The hand end of a bolt cutter needs a cover that a gloved hand can push with 400 N without slipping. It goes on a round steel tube of 18 mm with a 0.6 mm chamfer at the end; the last 100 mm of the tube is available. It must stay put without glue or screws.

The fingers lie on the side facing the other handle, the palm on the outside. Stay within 18 mm of the tube's axis on both of those sides, so that knuckles pass and the tool fits its drawer. End no more than 30 mm beyond the tube. Shops hang the tool from this piece on a 5 mm wire hook. Expect rain, oil and cold. The same piece should serve the left and right handles. Quantity: 40,000 a year.

TPE is soft enough to stretch over the tube and grips well in the hand. The bore is 17 mm, 1 mm under the tube, so the cover holds by its own tension once it has been warmed and pushed on.

It is injection moulded in a mould that parts on the middle plane. The upper and lower halves are mirror images, so turning the piece over makes it fit the other handle, and one mould is enough. Scallops, grooves and hanging hole all draw straight out, and a core pin forms the bore.

The body is 23 mm thick, which leaves 3 mm of wall above and below the bore. A collar 26 mm thick at the front keeps the hand from sliding forward. The finger side is scalloped, and each face has a panel of crossed grooves 0.4 mm deep.

The 6 mm hanging hole lies 104 mm along, beyond the tube's end at 92 mm, so the hook passes through TPE only.

The part in FreeCAD (millimetres):

```python
"""Grip."""

from math import acos, atan2, cos, hypot, pi, sin
import FreeCAD as App
import Part
from FreeCAD import Vector

TUBE_D = 18
TUBE_REST = 144                    # from the tube's bend, ahead of the grip, to the tube's end
GRIP_AT = 52                       # from that bend to x = 0 of the grip
GRIP_T, FULLNESS = 23, 2.6
FINGER_SIDE = [(20, -11.7), (27, -11), (34.5, -12), (41.5, -14), (47, -13.5), (53, -13.5), (60.5, -15), (66, -14.4), (73, -14.4),
               (80, -15.5), (88, -14.2), (96, -13.5), (104, -14.3), (109, -13.3), (110.5, -11)]
PALM_SIDE = [(17, 11.3), (24, 11), (41, 12), (60, 13), (80, 13.8), (89, 14), (97, 12), (104.5, 7), (109, 0), (110.5, -7)]
COLLAR = [((2.5, -10.5), (-3, 11.5), 11, FULLNESS), ((14, -13.5), (6, 16.5), 13, 3.6),
          (FINGER_SIDE[0], PALM_SIDE[0], GRIP_T / 2, FULLNESS)]
GRIP_BORE, GRIP_DEPTH, CORE_NOSE = TUBE_D - 1, TUBE_REST - GRIP_AT, 13    # stretched over the tube
HANG_AT, HANG_D = (104, -7.5), 6
PANEL = [(42.5, -1.5, 5.5), (90, -3.5, 5), (91, 4, 7), (43, 3, 5.5)]
DIAMONDS_AT, DIAMONDS, DIAMOND_PITCH = Vector(66, 1, 0), (17, 6), 4.2
GROOVE_W, GROOVE_DEPTH = 0.6, 0.4
RIB_PITCH, RIB_R, RIBS = 3, 1, 6


def contour(circles):
    """The face inside a belt laid anticlockwise round circles (x, y, r)."""
    following = circles[1:] + circles[:1]
    outs = []
    for (x0, y0, r0), (x1, y1, r1) in zip(circles, following):
        angle = atan2(y1 - y0, x1 - x0) - acos((r0 - r1) / hypot(x1 - x0, y1 - y0))
        outs.append(Vector(cos(angle), sin(angle), 0))
    edges = []
    for (x0, y0, r0), (x1, y1, r1), out, next_out in zip(circles, following, outs, outs[1:] + outs[:1]):
        centre = Vector(x1, y1, 0)
        a, b, c = Vector(x0, y0, 0) + out * r0, centre + out * r1, centre + next_out * r1
        middle = centre + (out + next_out).normalize() * r1
        edges += [Part.LineSegment(a, b).toShape(), Part.Arc(b, middle, c).toShape()]
    return Part.Face(Part.Wire(edges))


def side_curve(side):
    """A smooth curve through the points of a side."""
    curve = Part.BSplineCurve()
    curve.interpolate([Vector(x, y, 0) for x, y in side])
    return curve


def point_along(curve, distance):
    """The point at a distance along a curve from its start."""
    return curve.value(curve.parameterAtDistance(distance))


def grip_section(inner, outer, height, fullness):
    """The upper half of a section: between an ellipse (fullness 2) and a square."""
    inner, outer = Vector(*inner), Vector(*outer)
    middle, reach = (outer + inner) * 0.5, (outer - inner) * 0.5
    points = []
    for k in range(13):
        c, s = cos(k * pi / 12), sin(k * pi / 12)
        size = (abs(c) ** fullness + abs(s) ** fullness) ** (-1 / fullness)
        points.append(middle + (reach * c + Vector(0, 0, height * s)) * size)
    arch = Part.BSplineCurve()
    arch.interpolate(Points=points, InitialTangent=Vector(0, 0, 1), FinalTangent=Vector(0, 0, -1),
                     Parameters=[float(k) for k in range(13)])
    return Part.Wire([arch.toShape(), Part.LineSegment(inner, outer).toShape()])


def diamond(at):
    """A diamond between the crossed grooves."""
    r = DIAMOND_PITCH / 2 - GROOVE_W / 2 ** 0.5
    corners = [at + Vector(r, 0, 0), at + Vector(0, r, 0), at + Vector(-r, 0, 0), at + Vector(0, -r, 0)]
    return Part.Face(Part.makePolygon(corners + corners[:1]))


def upright(at, radius):
    """A cylinder through the whole thickness of the grip."""
    return Part.makeCylinder(radius, 2 * GRIP_T, Vector(at[0], at[1], -GRIP_T))


def grip_body():
    """The grip, without its bore."""
    fingers, palm = side_curve(FINGER_SIDE), side_curve(PALM_SIDE)
    steps = [sin(k * pi / 72) for k in (*range(34), 36)]  # closer together toward the round end
    body = Part.makeLoft([
        grip_section(point_along(fingers, t * fingers.length()), point_along(palm, t * palm.length()),
                     GRIP_T / 2 * (1 - 0.96 * t ** 13) ** 0.6, FULLNESS)
        for t in steps], True, False, False, 8)

    # crossed grooves within a border
    diamonds = []
    columns, rows = DIAMONDS
    for at in (DIAMONDS_AT, DIAMONDS_AT + Vector(1, 1, 0) * (DIAMOND_PITCH / 2)):
        diamonds += [diamond(at + Vector(i - (columns - 1) / 2, j - (rows - 1) / 2, 0) * DIAMOND_PITCH)
                     for i in range(columns) for j in range(rows)]
    border = contour([(x, y, r - GROOVE_W) for x, y, r in PANEL])
    lattice = contour(PANEL).cut(border.common(Part.makeCompound(diamonds)))
    grooves = lattice.extrude(Vector(0, 0, TUBE_D)).cut(body.translated(Vector(0, 0, -GROOVE_DEPTH)))

    # hanging hole, and fine ribs on both edges behind the collar
    hanging_hole = upright(HANG_AT, HANG_D / 2)
    ribs = [point_along(side, (k + 0.5) * RIB_PITCH) + Vector(0, out * (RIB_R - GROOVE_DEPTH), 0)
            for side, out in ((fingers, -1), (palm, 1)) for k in range(RIBS)]
    rib_cuts = [upright(at, RIB_R) for at in ribs]

    collar = Part.makeLoft([grip_section(*row) for row in COLLAR], True, True)
    upper = collar.fuse(body)
    lower = upper.mirror(Vector(0, 0, 0), Vector(0, 0, 1))

    # one skin round both halves, without the flat faces between them
    skin = Part.makeCompound([face for face in upper.Faces + lower.Faces if face.BoundBox.ZLength > 0.1])
    skin.sewShape()
    grip = Part.makeSolid(skin).removeSplitter()

    grip = grip.cut([hanging_hole] + rib_cuts)
    return grip.cut(grooves).cut(grooves.mirror(Vector(0, 0, 0), Vector(0, 0, 1)))


def grip_core(start=-10):
    """The bore, with a pointed end that cores out the grip's tip."""
    along = Vector(1, 0, 0)
    bore = Part.makeCylinder(GRIP_BORE / 2, GRIP_DEPTH - start, Vector(start, 0, 0), along)
    nose = Part.makeCone(GRIP_BORE / 2, 2, CORE_NOSE, Vector(GRIP_DEPTH, 0, 0), along)
    return bore.fuse(nose)


result = grip_body().cut(grip_core())
Part.show(result)
```
